Front cover of a delivery robot's base, round battery electronics. Sizes in mm: x ahead of the drive axle, y from the middle, z above the floor.

- Meets the rear cover at x 0. The tower's floor lies at z 245.
- Fixings: M4 threads in plates at x 205, y ±80 (top face z 201) and x 208, y ±92 (underside z 96). At the sides, M4 at x 11, z 73 and 220, in faces at y ±197.7.
- A lidar looks out level above z 219, everywhere ahead of x 143.
- Carries a depth camera behind a 38 window at z 161 (flange seats at x 216, screws 66 apart), and a sonar at z 200 (flange seats at x 222, screws 68 apart), both at y 0.
- Carries two 80 x 36 light boards at x 210, y ±120 (screws 50 apart, z 160), whose light must show round the corners.
- 15 mm sills pass below.
- An oblong inlet, 26 wide and 10 high, opens low on the left front corner, 158 from the middle at z 60.
- Shoes and suitcases knock it; it bears no weight.
- 3,000 a year.

A curved cover with many seats, 3,000 times a year, is a moulding. It surrounds battery electronics, so I choose flame-rated PC-ABS, which also takes knocks. The wall is 3 mm.

The hem ends 26 mm above the floor and curves inward, clear of sills. Ahead of x 143 the wall stops at a rounded shoulder at z 219, under the lidar's view; behind it, on each flank, the wall rises to the tower's floor.

Tabs with open slots slide over and under the two plates and are clamped there. At the side seams each screw has a flat seat. The window sits in a 54 mm conical dish, 7 mm deep, which keeps it from scrapes. Cored bosses take the screws of camera, sonar and light boards. Each corner has a 16 mm light slot with a ledge, on which a lens is bonded.

The flanks run almost along the mould's pull, with 0.8 degrees of draft at the seam, and slides form the holes in them.

CAD program (build123d, mm):

```python
"""Front skirt, in its place on the robot. The front is -x here, so the brief's x has its sign turned; the robot's left is -y."""

import math
from functools import cache
from build123d import *

SIDES, FAR = (-1, 1), 500  # FAR lies beyond every piece
UP = (0, 0, 1)
DOWN = (0, 0, -1)
FRONT = (-1, 0, 0)
ACROSS = (0, 1, 0)
CLEAR = {3: 3.4, 4: 4.5, 5: 5.5, 6: 6.6, 8: 9, 10: 11}  # clearance holes by thread
PILOT = {2.9: 2.4, 4.2: 3.5}  # cored holes for thread-forming screws


def pair(x, y):
    """A point and its twin on the other side of the robot."""
    return [(x, side * y) for side in SIDES]


LENGTH, WIDTH, CORNER_R = 462, 394, 62
SIDE_R, END_R = 3000, 2000
BODY_PLAN = (0, WIDTH, SIDE_R)  # x of the widest place, width there, radius of the sides
SKIRT_PLAN = (84, 395.2, 6000)  # through the same corners, but with 0.8 degrees of draft at the seam
WALL = 3
ROOT_R = 0.75
SEAM = 0.3
DRAFT = 0.5
BLEND_R = WALL / 2  # inside corners between two walls
BASE_OUT = 4  # the base stands out of the body
LIP_IN = -8  # inner edge of the skirt's shoulder
HEM_Z, SHOULDER_Z, SLOT_Z, WAIST_Z = 26, 208, 219, 245
FRONT_SLOT_X = 143
LIGHT_Z, LIGHT_H, LIGHT_Y, LIGHT_X, LEDGE_T = 180, 16, 76, 171, 1.5
EYE_Z, DISH_D, DISH_DEEP, EYE_D, EYE_T = 161, 54, 7, 38, 2
SONAR_Z, SONAR_SLOT, SONAR_X, SONAR_PITCH = 200, (50, 9), -222, 68
DASHES, DASH, DASH_PITCH = (73, 220), (11, 5), 22  # across the side seams: a short slot between two black screw heads
DASH_SEAT_Y, DASH_SEAT_D = WIDTH / 2 + BASE_OUT - 0.5, 8.4
INLET, INLET_AT = (26, 10), (-158, 60)  # oblong opening low on the left front corner
CAMERA_X = -216
CAMERA_PITCH = 66
LIGHT_BOARD, LIGHT_BOARD_AT, LIGHT_PITCH, LIGHT_DROP = (80, 36), (210, 120), 50, 20
UPPER_TABS, LOWER_TABS, TAB_W, TAB_T = pair(-205, 80), pair(-208, 92), 20, 2.5
PLATE_T = 4
TROUGH_Z = 34
WING_Z, DECK_Z, FLOOR_Z = 96, 197, WAIST_Z  # undersides
TROUGH_TOP, WING_TOP, DECK_TOP, FLOOR_TOP = (z + PLATE_T for z in (TROUGH_Z, WING_Z, DECK_Z, FLOOR_Z))
BOARD_T = 1.6
BOARD_EDGE = 5
LIGHT_HOLES = [(s * LIGHT_PITCH / 2, BOARD_EDGE + 1 - LIGHT_BOARD[1] / 2) for s in SIDES]
LIGHT_BOARD_Z = LIGHT_Z - LIGHT_DROP - LIGHT_HOLES[0][1]


def tan(degrees):
    return math.tan(math.radians(degrees))


@cache
def plan_arcs(form):
    """Centre and angle of a plan's eight arcs about its widest place, clockwise from the right side."""
    middle, width, side_r = form
    side, end = Vector(0, width / 2 - side_r), Vector(LENGTH / 2 + middle - END_R, 0)
    a, b, span = side_r - CORNER_R, END_R - CORNER_R, (end - side).length
    along = (end - side) / span
    foot = (a * a - b * b + span * span) / (2 * span)
    corner = side + along * foot + Vector(along.Y, -along.X) * math.sqrt(a * a - foot * foot)
    side_turn, end_turn = math.degrees(math.asin(corner.X / a)), math.degrees(math.asin(corner.Y / b))
    corner_turn = 90 - side_turn - end_turn
    half = [(side, 2 * side_turn), (corner, corner_turn), (end, 2 * end_turn), (Vector(corner.X, -corner.Y), corner_turn)]
    return half + [(-centre, turn) for centre, turn in half]


def round_plan(shape, form):
    """Carries a shape from the middle of the right side round the plan, arc by arc."""
    centre, turn = plan_arcs(form)[0]
    shape = shape.rotate(Axis(centre, UP), turn / 2)
    for centre, turn in plan_arcs(form):
        yield shape, Axis(centre, DOWN), turn
        shape = shape.rotate(Axis(centre, DOWN), turn)


def plan(out, z=0, form=BODY_PLAN):
    """The plan, offset outward by out."""
    arcs = [[Vector(point) for point in (start, start.rotate(axis, turn / 2), start.rotate(axis, turn))]
            for start, axis, turn in round_plan(Vertex(0, form[1] / 2 + out, z), form)]
    return Face(Wire([Edge.make_three_point_arc(*points) for points in arcs[::-1]]))


@cache
def skin(*rows, form=BODY_PLAN):
    """A solid whose outline runs round the plan through rows of (height, offset) or (height, offset, blend radius)."""
    middle, width, _ = form
    outline = Wire.make_polygon([(width / 2 + out, z) for z, out, *_ in rows], close=False)
    for z, out, *blend in rows:
        if blend:
            outline = outline.fillet_2d(blend[0], [outline.vertices().sort_by_distance((width / 2 + out, z))[0]])
    outline = outline.transform_shape(Plane.YZ.reverse_transform)
    faces = [Face.revolve(edge, turn, axis) for wire, axis, turn in round_plan(outline, form) for edge in wire.edges()]
    return Solid(Shell(faces + [plan(row[1], row[0], form) for row in (rows[0], rows[-1])])).fix().translate((middle, 0, 0))


def tower(out, form=BODY_PLAN):
    return skin((0, out), (1000, out), form=form)


def block(x=(-FAR, FAR), y=(-FAR, FAR), z=(-50, 1100)):
    """The room between pairs of limits."""
    x, y, z = sorted(x), sorted(y), sorted(z)
    return Solid.make_box(x[1] - x[0], y[1] - y[0], z[1] - z[0], Plane((x[0], y[0], z[0])))


def rod(start, way, d, length, draft=0.0):
    """A round pin from start along way; with draft it grows on its way."""
    base = Plane(start, z_dir=way)
    return Solid.make_cone(d / 2, d / 2 + length * tan(draft), length, base) if draft else Solid.make_cylinder(d / 2, length, base)


def bosses(tips, way, screw, room, wall):
    """Cored bosses from their tips along way, as far as the solid wall; the holes end at the solid room."""
    return [(rod(tip, way, 1.8 * screw, 70, DRAFT) & wall) - (rod(tip, way, PILOT[screw], 40, -DRAFT) & room) for tip in tips]


def blade(point, way, along, size, before=0):
    """A rib or tab that grows by the draft on its way into a wall. It has its size at point."""
    tip = Plane(point, x_dir=along, z_dir=way).offset(-before)
    return Solid.extrude_taper(Face.make_rect(*(k - 2 * before * tan(DRAFT) for k in size), tip), Vector(way) * (before + 70), -DRAFT)


def add_rooted(solids, radius=ROOT_R):
    """Adds ribs, bosses or walls to the piece in hand, and blends their roots."""
    add(solids)
    fillet(edges(Select.NEW), radius)


def base_skin(wall=0.0):
    """The base, or the room that a wall of this thickness leaves in it."""
    shift, past = wall * tan(22.5), bool(wall)
    return skin((HEM_Z - past, BASE_OUT - 6 - wall - shift - past), (HEM_Z + 6 + shift, BASE_OUT - wall, 12 - wall), (WAIST_Z - SEAM + past, BASE_OUT - wall), form=SKIRT_PLAN)


def shoulder_skin(wall=0.0):
    """The rounded shoulder under the lidar slots."""
    top = SLOT_Z - wall * 1.03
    return skin((SHOULDER_Z - bool(wall), BASE_OUT - wall), (top - 3 + wall / 4, BASE_OUT - wall, 9 - wall), (top + 0.25, LIP_IN - 1), form=SKIRT_PLAN)


def base_wall(wall):
    """All that lies behind this depth of the base's upright wall."""
    return tower(BASE_OUT - wall, SKIRT_PLAN)


def light_window(grow=0.0):
    """The slot that a light strip fills, on the right front corner."""
    with BuildPart() as window:
        with BuildSketch(Plane.YZ.offset(-LENGTH / 2 - 10)), Locations((LIGHT_Y + 100, LIGHT_Z)):
            SlotOverall(200 + 2 * grow, LIGHT_H + 2 * grow + 0.4)
        extrude(amount=100, taper=DRAFT)
        with BuildSketch(Plane.XZ), Locations((-LIGHT_X - 100, LIGHT_Z)):
            SlotOverall(200 + 2 * grow, LIGHT_H + 2 * grow + 0.6)
        extrude(amount=WIDTH, both=True, mode=Mode.INTERSECT)
    return window.part


def skirt_tab(x, y, z):
    """A level tab with an open slot, which a screw clamps to a plate."""
    with BuildPart() as tab:
        add(blade((x - 8, y, z + TAB_T / 2), FRONT, ACROSS, (TAB_W, TAB_T), 15))
        with BuildSketch(Plane((x + 5, y, z))):
            SlotCenterToCenter(10, CLEAR[4])
        extrude(amount=2 * TAB_T, both=True, mode=Mode.SUBTRACT)
        add(base_skin(WALL / 2), mode=Mode.INTERSECT)
    return tab.part


def dashes():
    with BuildPart() as slots:
        with BuildSketch(Plane.XZ), Locations(*[(0, z) for z in DASHES]):
            SlotOverall(*DASH)
        extrude(amount=WIDTH, both=True)
    return slots.part


def seam_holes():
    """Holes with a flat seat for the screws beside the right seam."""
    feet = [Vector(-DASH_PITCH / 2, DASH_SEAT_Y, z) for z in DASHES]
    return Part() + [rod(foot - (0, 4, 0), ACROSS, CLEAR[4], 5) + rod(foot, ACROSS, DASH_SEAT_D, 50) for foot in feet]


def both_corners(shape):
    return [shape, shape.mirror(Plane.XZ)]


def skirt(slot_x):
    """What both skirts share: wall, shoulder, light windows, seam holes, board bosses and tabs."""
    slot = block(x=(-FAR, -slot_x), z=(SHOULDER_Z, 300))
    with BuildPart() as half:
        add(base_skin())
        add(base_skin(WALL), mode=Mode.SUBTRACT)
        add([block(x=(-SEAM / 2, FAR)), slot], mode=Mode.SUBTRACT)
        add((shoulder_skin() - shoulder_skin(WALL) - base_wall(BASE_OUT - LIP_IN)) & slot)
        add([*both_corners(light_window()), dashes(), *both_corners(seam_holes())], mode=Mode.SUBTRACT)
        add(both_corners((base_wall(WALL) - base_wall(WALL + LEDGE_T)) & (light_window(1.5) - light_window(-2))))
        tips = [(-LIGHT_BOARD_AT[0] - BOARD_T, y + dy, LIGHT_BOARD_Z + dz) for _, y in pair(*LIGHT_BOARD_AT) for dy, dz in LIGHT_HOLES]
        add_rooted(bosses(tips, FRONT, 2.9, base_skin(WALL), base_skin(WALL / 2)))
        add_rooted([skirt_tab(x, y, DECK_TOP) for x, y in UPPER_TABS] + [skirt_tab(x, y, WING_Z - TAB_T) for x, y in LOWER_TABS])
    return half.part


EYE_X = -LENGTH / 2 - BASE_OUT + DISH_DEEP


def dish(wall=0.0):
    """The conical hollow round the front window, or its back at that wall, where the cone is blended into the seat."""
    slant = math.degrees(math.atan((DISH_D - EYE_D) / 2 / DISH_DEEP))
    with BuildPart() as hollow:
        add(rod((EYE_X + EYE_T + wall * 0.7, 0, EYE_Z), FRONT, EYE_D + 0.4 + 1.6 * wall, 6))
        add(rod((EYE_X + wall * 0.5, 0, EYE_Z), FRONT, EYE_D + 0.4 + 1.6 * wall, DISH_DEEP + 3, slant))
        if wall:
            fillet(hollow.edges().filter_by(GeomType.CIRCLE).sort_by(Axis.X)[1], BLEND_R)
    return hollow.part


with BuildPart() as part:
    add(skirt(FRONT_SLOT_X))
    add_rooted(dish(WALL) & base_skin(WALL / 2), BLEND_R)
    add([dish(), rod((EYE_X + 10, 0, EYE_Z), FRONT, EYE_D - 8, 20)], mode=Mode.SUBTRACT)
    with BuildSketch(Plane.YZ):
        with Locations((0, SONAR_Z)):
            SlotOverall(*SONAR_SLOT)
        with Locations(INLET_AT):
            SlotOverall(*INLET)
    extrude(amount=-LENGTH, mode=Mode.SUBTRACT)
    tips = [(CAMERA_X, s * CAMERA_PITCH / 2, EYE_Z) for s in SIDES] + [(SONAR_X, s * SONAR_PITCH / 2, SONAR_Z) for s in SIDES]
    add_rooted(bosses(tips, FRONT, 2.9, base_skin(WALL), base_skin(WALL / 2)))

result = part.part
```
